A machine's control console, 24 kg, swings through 75° about an upright axis between the floor and the ceiling of a niche, and should stay where the operator leaves it. At each end a steel pin 39.95 mm in diameter stands 16 mm out of the niche's face and enters a 44 mm hole in the console's 2 mm steel shell. Measured from the niche's face, the shell begins 4 mm away at the bottom, and at the top 5 mm away, of which a spring washer takes 1 mm; a stop screw M6 stands 44 mm from the axis, the place is dry, and 80 bearings are needed a year.

The console needs a bearing that also brakes it a little. Without one, the 2 mm edge of the shell would scrape on the pin. I turn a flanged bush from acetal rod, which runs dry on steel.

The bore is turned to 40 mm, 0.05 mm wider than the pin, and the bush bears on 14 mm of the pin's length. Outside it measures 44.2 mm, so it presses into the shell's hole with 0.2 mm of interference and turns with the console. Pressing narrows the bore there by up to 0.2 mm, more than the play on the pin, so it has to be reamed to 40 mm again once in place.

The flange is 48 mm across and 4 mm thick. It fills the gap to the niche and serves as the friction washer. At the bottom it carries the console: 24 × 9.81 = 235 N on the 275 mm² under the shell, or 0.9 N/mm², which is little for acetal. At the top the spring washer presses on it.

One bush therefore fits both ends. Its flange stays well inside the stop screw.

The model, in CadQuery:

```python
"""Console bush."""

import cadquery as cq

NICHE_Z = (1233, 1970)
CONSOLE_Z = (1237, 1965)
PIVOT_D = 40

result = (
    cq.Workplane("XY")
    .circle(48 / 2)
    .extrude(CONSOLE_Z[0] - NICHE_Z[0])
    .union(cq.Workplane("XY").circle((PIVOT_D + 4.2) / 2).extrude(14))
    .faces(">Z")
    .workplane()
    .hole(PIVOT_D)
)
```
